- Sits inside a spindle shaft, where it supports the front end of a disc spring stack and stops the drawbar from turning in the shaft.
- Datum: a step in the shaft's bore, 19.5 mm in diameter ahead of it and 21 mm behind it. The bush rests on this step.
- Springs: discs 20 mm outside. The first one presses on the bush's rear with its outer edge, at 2.0 kN at rest and 3.7 kN at full release.
- Drawbar: 10 mm round with two flats, 8.5 mm across. It slides 7.5 mm through the bush. In every position its flats reach at least 10 mm behind the step.
- It turns with the shaft at up to 24,000 rpm and sees a million spring strokes, with assembly paste only.
- 1,500 a year.

A 20 mm disc would overlap the 19.5 mm step by only 0.25 mm a side, so the springs need a wider seat. The bush is a ring 20.95 mm across, which fits the 21 mm bore with 0.05 mm of play. Its edges are broken by only 0.2 mm, because the step is narrow. That leaves 33 mm² of contact, and the full spring load presses on it with 3,700 / 33 = 112 MPa. I make it from 42CrMo4, hardened and ground.

The disc's edge presses almost straight above the step, so the bush hardly bends and 4 mm of length is enough. It also stays well within the drawbar's flats.

The bore is broached to 10.3 mm with flats 8.7 mm apart. The drawbar slides freely but can't turn in it. Nothing else holds the bush: with friction of 0.1, the springs at rest clamp it to the step with about 0.1 × 2,040 × 0.010 = 2 Nm.

The model, in CadQuery:

```python
"""Guide bush. The springs clamp it to the shaft, and its flats keep the drawbar from turning."""

import cadquery as cq

SEAT_EDGE = 0.2  # broken outer edges; small, because the shaft's step is narrow
SPRING_BORE = 21
BAR_D = 10
BAR_FLATS = 8.5
GUIDE_L = 4


def guide_bore():
    flats = cq.Workplane("XY").rect(BAR_FLATS + 0.2, 2 * BAR_D).extrude(GUIDE_L)
    return cq.Workplane("XY").circle(BAR_D / 2 + 0.15).extrude(GUIDE_L).intersect(flats)


bush = (
    cq.Workplane("XY")
    .circle((SPRING_BORE - 0.05) / 2)
    .extrude(GUIDE_L)
    .edges("%CIRCLE")
    .chamfer(SEAT_EDGE)
    .cut(guide_bore())
)

result = bush
```
